On the left flank of a tracked robot, as seen from the front, one piece must join the front crossbar and the carrying handle to the side plate. Positions are in mm, rearward from the front axle and up from it. The crossbar, a 20 mm tube, passes at (−70, 58) and has a 2 mm dimple for fixing it sideways. The handle's post, 36 mm in diameter with four M5 screws in an 11 mm square, stands at (180, 98). The plate offers 5.5 mm holes at (10, 86.4), (70, 96.1) and (130, 105.8), reached from inside. An M5 screw with a lock nut crosses the piece at (−30, 80), clear of the plate. The track starts 3.5 mm outside the plate; it runs round the axle at 75 mm radius and then level at that height. Half of a 30 kg robot hangs on the grip, 49 mm out from the post's foot. The piece lives outdoors and takes knocks at the front; 100 are made a year.

The track forces the shape: a straight bar from crossbar to handle would cut through its curve. So the rail bends over it, and comes no nearer than 2.4 mm at the bend and at the crossbar's collar.

I mill it from 13 mm plate in 6061-T6. The thickness serves the threads: the three M5 screws from inside the plate and the four under the post all bite into the rail, so no nuts are needed there. The handle's 150 N at 49 mm makes 7.4 N m. Over the 11 mm screw spacing this is about 330 N on each of two screws, which is little for M5.

The arms are 12 mm high and widen to a 27 mm collar round the crossbar and a 36 mm disc under the post. An M3 set screw through the collar finds the tube's dimple. There is also a plain 5.5 mm hole at the bend, for the M5 screw with the lock nut.

The model, in FreeCAD:

```python
"""Left rail, the right one mirrored: x runs rearward from the front axle, y down from it, and z outward from the side plate."""

import math
import FreeCAD as App
import Part
from FreeCAD import Vector

CLEAR = {3: 3.4, 4: 4.5, 5: 5.5, 6: 6.6, 8: 9}  # clearance holes by thread
LEAD = 0.5  # lead-in chamfer
BAR_AT = (-70, 58)
BAR_D = 20
COLLAR_R = 13.5
RAIL_T = 13
RAIL_H = 12
RAIL_KNEE = (-30, 80)
RAIL_CREST = (150, 109)
RAIL_SLOPE = (RAIL_CREST[1] - RAIL_KNEE[1]) / (RAIL_CREST[0] - RAIL_KNEE[0])
RAIL_BOLTS = [(y, RAIL_KNEE[1] + RAIL_SLOPE * (y - RAIL_KNEE[0])) for y in (10, 70, 130)]
HANDLE_AT = (180, 98)
HANDLE_D = 36
POST_BOLT = 5.5
SIDES = (-1, 1)
KNEE_R = 8
INSIDE_R = 5  # fillet of the inside corners


def toward(start, direction, distance):
    """The point at this distance from start."""
    return start + direction * (distance / direction.Length)


def blend(centre, r, along, side, reach=RAIL_H / 2):
    """Start, middle and end of the fillet from a circle to a straight edge that runs along, reach to the side of its centre."""
    out = reach + INSIDE_R
    mid = centre + along * math.sqrt((r + INSIDE_R) ** 2 - out ** 2) + side * out
    on_circle = toward(centre, mid - centre, r)
    on_line = mid - side * INSIDE_R
    return [on_circle, toward(mid, (on_circle - mid) + (on_line - mid), INSIDE_R), on_line]


def arc(a, b, c):
    return Part.Arc(a, b, c).toShape()


def line(a, b):
    return Part.LineSegment(a, b).toShape()


def drill(shape, places, d, depth, lead=0):
    """Holes that enter the outer face at these places and run against z, with a lead-in or countersink that deep."""
    for x, y in places:
        shape = shape.cut(Part.makeCylinder(d / 2, depth, Vector(x, y, RAIL_T - depth)))
        if lead:
            shape = shape.cut(Part.makeCone(d / 2, d / 2 + lead, lead, Vector(x, y, RAIL_T - lead)))
    return shape


POST_BOLTS = [(a * POST_BOLT, b * POST_BOLT) for a in SIDES for b in SIDES]
BAR_SET_TURN = 215


def make_right_rail():
    """Runs from the crossbar over the track's inner edge to the handle; z = 0 lies on the side plate."""
    bar, knee, crest, handle = [Vector(x, y, 0) for x, y in (BAR_AT, RAIL_KNEE, RAIL_CREST, HANDLE_AT)]
    half = RAIL_H / 2
    handle_r = HANDLE_D / 2

    # directions of the three stretches, and their normals on the +y side
    u1 = toward(Vector(0, 0, 0), knee - bar, 1)
    u2 = toward(Vector(0, 0, 0), crest - knee, 1)
    u3 = Vector(1, 0, 0)
    n1, n2, n3 = [Vector(-u.y, u.x, 0) for u in (u1, u2, u3)]

    # low side, from the collar to the handle
    low_bar = blend(bar, COLLAR_R, u1, n1 * -1)
    low_knee_1 = blend(knee, KNEE_R, u1 * -1, n1 * -1)
    low_knee_2 = blend(knee, KNEE_R, u2, n2 * -1)
    low_crest = crest - (n2 + n3) * (half / (1 + n2.dot(n3)))
    low_handle = blend(handle, handle_r, u3 * -1, n3 * -1, handle.y - (crest.y - half))

    # high side, from the handle back to the collar; the corner at the handle is left sharp
    rise = crest.y + half - handle.y
    high_handle = handle + Vector(-math.sqrt(handle_r ** 2 - rise ** 2), rise, 0)
    high_crest_3 = crest + n3 * half
    high_crest_2 = crest + n2 * half
    high_knee_2 = blend(knee, KNEE_R, u2, n2)
    high_knee_1 = blend(knee, KNEE_R, u1 * -1, n1)
    high_bar = blend(bar, COLLAR_R, u1, n1)

    outline = Part.Wire([
        arc(*low_bar),
        line(low_bar[2], low_knee_1[2]),
        arc(*reversed(low_knee_1)),
        arc(low_knee_1[0], toward(knee, (n1 + n2) * -1, KNEE_R), low_knee_2[0]),
        arc(*low_knee_2),
        line(low_knee_2[2], low_crest),
        line(low_crest, low_handle[2]),
        arc(*reversed(low_handle)),
        arc(low_handle[0], handle + u3 * handle_r, high_handle),
        line(high_handle, high_crest_3),
        arc(high_crest_3, toward(crest, n2 + n3, half), high_crest_2),
        line(high_crest_2, high_knee_2[2]),
        arc(*reversed(high_knee_2)),
        arc(high_knee_2[0], toward(knee, n1 + n2, KNEE_R), high_knee_1[0]),
        arc(*high_knee_1),
        line(high_knee_1[2], high_bar[2]),
        arc(*reversed(high_bar)),
        arc(high_bar[0], bar - u1 * COLLAR_R, low_bar[0]),
    ])
    rail = Part.Face(outline).extrude(Vector(0, 0, RAIL_T))

    rail = drill(rail, [BAR_AT], BAR_D + 0.1, RAIL_T, LEAD)
    rail = drill(rail, [RAIL_KNEE], CLEAR[5], RAIL_T)
    rail = drill(rail, RAIL_BOLTS + [(HANDLE_AT[0] + a, HANDLE_AT[1] + b) for a, b in POST_BOLTS], 5, RAIL_T)

    # set screw, from the bar's axis out through the collar
    turn = math.radians(BAR_SET_TURN)
    bar_set = Part.makeCylinder(3 / 2, COLLAR_R + 1, bar + Vector(0, 0, RAIL_T / 2), Vector(math.cos(turn), math.sin(turn), 0))
    return rail.cut(bar_set).removeSplitter()


part = make_right_rail()

result = part.mirror(Vector(0, 0, 0), Vector(0, 1, 0))
Part.show(result)
```
